Three lithium cells keep a robot's position counts while it is off. They sit in a plastic case let into the connector panel at its base, and a technician changes them from outside. This part closes the case.

- Case rim: 128 × 118 mm with 6 mm corners, round a mouth of about 103 × 101 mm.
- Four M4 screws at the corners of a 119 × 70 mm rectangle on the rim's centre, the 119 along the 128 side. They pass through the rim into the panel.
- A soft foam gasket, 1 mm thick when squeezed, lies on the rim.
- A 7 mm foam pad, 94 × 40 mm, is glued to this part's inside and is squeezed to 4.5 mm against the cells. Its 94 mm run along the 128 side, and its centre lies 19 mm off the rim's centre, away from the connectors.
- Connectors and screw heads stand close by: no more than 0.5 mm overhang past the rim.
- Coolant mist, IP54.
- 1,500 a year.

Nothing here needs depth: the cells lie below the rim and the pad fills the gap. So the cover is a flat plate, laser-cut from 2 mm DC01 steel and powder-coated against the mist. It needs no bend and no tool of its own.

The outline repeats the rim, 128 × 118 mm with 6 mm corners, so the gasket is covered to its edge and nothing overhangs towards the connectors. Four 4.5 mm holes clear the M4 screws. They leave 2.2 mm of metal to the plate's edge, which is enough under a screw that only clamps.

The weak place is the 24 mm of plate beyond the screws at each end of the 118 mm side. There only the sheet's stiffness presses the gasket, while the pad pushes outward. The end away from the connectors is the weaker, as the pad lies off centre and reaches 4 mm past the screws there. The soft foam follows a slight bow. Whether it seals there should be checked with a spray test.

CAD program (build123d, mm):

```python
"""Battery cover."""

from collections import namedtuple
from build123d import *

SHEET = 2
Thread = namedtuple("Thread", "pitch core clear head key")
METRIC = {3: Thread(0.5, 2.5, 3.4, 5.5, 2.5), 4: Thread(0.7, 3.3, 4.5, 7, 3), 5: Thread(0.8, 4.2, 5.5, 8.5, 4),
          6: Thread(1, 5, 6.6, 10, 5), 8: Thread(1.25, 6.8, 9, 13, 6), 10: Thread(1.5, 8.5, 11, 16, 8),
          12: Thread(1.75, 10.2, 13.5, 18, 10), 16: Thread(2, 14, 18, 24, 14)}
CASE_RIM = (128, 118)
CASE_BOLTS = (119, 70)


def corners(wide, high, x=0, y=0):
    return [(x + a * wide / 2, y + b * high / 2) for a, b in ((1, 1), (-1, 1), (-1, -1), (1, -1))]


outline = (*CASE_RIM, 6)
thick = SHEET
holes = [(corners(*CASE_BOLTS), METRIC[4].clear)]
windows = ()

with BuildPart() as plate:
    with BuildSketch():
        RectangleRounded(*outline)
        for spots, d in holes:
            with Locations(*spots):
                Circle(d / 2, mode=Mode.SUBTRACT)
        for x, *window in windows:
            with Locations((x, 0)):
                RectangleRounded(*window, mode=Mode.SUBTRACT)
    extrude(amount=thick)

result = plate.part
```
